A pressure gauge's curved tube ends in the open. This part closes that end and passes its movement to a link.

- Datum: middle of the tube's end face; x points away from the tube, z towards the reader.
- Tube: 316L flat oval, 19.05 mm along z, 4 mm across, wall 0.6 mm.
- Link pivot: an M2 screw with a 3.5 mm shank, entering from the front at x = 10, y = 0. Its 3.9 mm shoulder must seat at z = 12.45.
- Pressure of 660 kPa pushes the part off with up to 48 N. The link pulls with 0.3 N. The end travels about 4 mm.
- Wetted by water or gas to 100 °C with some chloride; no solder, copper or rubber; leak-tight.
- 10,000 a year.

It closes the tube and holds a screw 12.45 mm in front of the tube's middle. One folded strip does both: an end wall across the tube and a lug at right angles. It is stamped from 1.21 mm 316L sheet, the same alloy as the tube, so it can be welded on all round.

The wall is 8 mm wide, which leaves a 2 mm ledge along each side of the tube for the weld. At the fold the flat ends only 0.46 mm past the tube, the tightest place for the weld. Pressure hardly loads the wall: over the 2.8 mm opening it bears about 2 MPa.

Bare sheet gives only three turns of M2 thread. The die draws a collar 0.8 mm deep behind the lug, which makes the thread 2.0 mm long, or five turns. The lug's free corners are rounded to 3 mm.

CAD program (CadQuery, mm):

```python
"""Tip cap. Closes the tube on x = 0; its lug points along x."""

import cadquery as cq

SOCKET_Z = -19.5
SHEET = 0.76
PLATE_T = 1.21
CARRIER_T = 3.04
CAP_W, CAP_REACH, CAP_BEND, CAP_EYE, CAP_COLLAR = 8, 11, 1.25, 10, 0.8
SCREW_D = 2
SECTOR_TOP = 5
POST_L = 12.5
CARRIER_Z = -SHEET - POST_L - CARRIER_T
MOVEMENT_Z = CARRIER_Z + CARRIER_T + PLATE_T
LINK_Z = MOVEMENT_Z + SECTOR_TOP

top = LINK_Z - SOCKET_Z
end = CAP_EYE + CAP_W / 2
cap = (
    cq.Workplane("XZ")
    .polyline([(0, -CAP_REACH), (PLATE_T, -CAP_REACH), (PLATE_T, top - PLATE_T), (end, top - PLATE_T), (end, top),
               (0, top)])
    .close()
    .extrude(CAP_W / 2, both=True)
)
cap = cap.edges("|Y").edges(cq.selectors.NearestToPointSelector((PLATE_T, 0, top - PLATE_T))).fillet(CAP_BEND)
cap = cap.edges("|Y").edges(cq.selectors.NearestToPointSelector((0, 0, top))).fillet(CAP_BEND + PLATE_T)
cap = cap.edges("|Z and >X").fillet(CAP_W / 2 - 1)

# drawn collar, tapped M2
collar = (
    cq.Workplane("XY", origin=(CAP_EYE, 0, top - PLATE_T))
    .circle((SCREW_D + PLATE_T) / 2)
    .extrude(-CAP_COLLAR)
)
cap = cap.union(collar).faces(">Z").workplane(origin=(CAP_EYE, 0, top)).hole(SCREW_D)

result = cap
```
